Something has to hold a 4 g camera down in its open pocket on a micro quadcopter, in a fall that loads it with 250 times its weight, about 10 N. The pocket's floor is flat printed plastic, 19.2 x 5.4 mm, and a recess 0.3 mm deep will be sunk into it to suit this piece; the camera's base is 19 x 5 mm and must bear on the piece, not on the floor. Craft may be stored for months before a camera is fitted, and 100 are built each year.

Nothing but the camera's base is given to hold it by, so I bond that. Double-sided acrylic foam tape, 0.5 mm thick, follows the slight roughness of a printed floor and stands 0.2 mm proud of the recess, so the camera's base touches only tape.

I make it 17 x 4.6 mm, which leaves a rim of floor around the recess and lies within the camera's base. That is 78 mm² of adhesive. The 10 N load is 0.13 N/mm², and I expect the tape to hold some 20 N, to be tested on the real camera. The liner stays on the upper face until a camera is fitted.

It is laser-cut from sheet, which needs no die. The corners have a radius of 0.5 mm, so they don't lift easily.

The part in build123d (millimetres):

```python
"""Camera tape. Double-sided acrylic foam tape. Its red liner stays on until a camera is pressed into the pocket; it then holds with some 20 N."""

from build123d import *

TAPE_L, TAPE_W, TAPE_T = 17, 4.6, 0.5
PAD_CORNER_R = 0.5

with BuildPart() as tape:
    with BuildSketch():
        RectangleRounded(TAPE_L, TAPE_W, PAD_CORNER_R)
    extrude(amount=TAPE_T)

result = tape.part
```
